- Bearing for an oven door's pivot; the door swings 90°, dozens of times a day.
- Datum: outer face of the hinge plate (mm).
- Plate: 3 thick, stainless, reamed bore 22. Behind it, the jamb has a 26 hole.
- Pivot: stainless, 17.9 diameter.
- An arm on the pivot turns 10.2 outside the plate. A retaining clip sits on the other side, 13.8 from the arm.
- Radial load about 660 N when someone leans on the open door.
- Near a hot chamber: oil would dry out, but graphite paste is allowed.
- It must not creep out of the plate.
- 4,000 a year, two per oven.

Stainless on stainless galls when it runs nearly dry, so the bush is phosphor bronze.

The plate alone would give a bearing only 3 mm long. A collar 25 mm in diameter and 10 long on the outside brings the bore to 13.4 mm, and the pressure is 660 / (18 × 13.4) = 2.7 MPa. The bore is turned to 18 mm, 0.1 over the pivot before the bush is pressed in.

The seat is 22.06 mm for a heavy press fit, with a 0.5 mm chamfer to start it. The 0.06 mm of interference closes the bore inside the plate by about 0.05 mm, which still leaves the pivot about 0.05 mm of play there. The collar stops against the plate and lies 0.2 mm from the arm, so the bush can't work its way out even if the fit loosens. Total end play between arm and clip is 0.4 mm.

Seat, collar and reamed bore are turned in one chucking, which keeps them concentric.

CAD program (OpenSCAD, mm):

```openscad
// Bush. z = 0 is the collar's free end, next to the arm; the hinge plate's outer face is at z = 10, and +z runs in through the plate.

$fn = 96;

PIVOT_D = 18;
LEAD_IN = 0.5;
BUSH_D = 22;
BUSH_TIGHT = 0.06;
BUSH_L = 13.4;
COLLAR_D = 25;
COLLAR_L = 10;

module bush() {
    bush_r = (BUSH_D + BUSH_TIGHT) / 2;

    rotate_extrude()
        polygon([
            [PIVOT_D / 2, 0],
            [COLLAR_D / 2, 0],
            [COLLAR_D / 2, COLLAR_L],
            [bush_r, COLLAR_L],
            [bush_r, BUSH_L - LEAD_IN],
            [bush_r - LEAD_IN, BUSH_L],
            [PIVOT_D / 2, BUSH_L]
        ]);
}

bush();
```
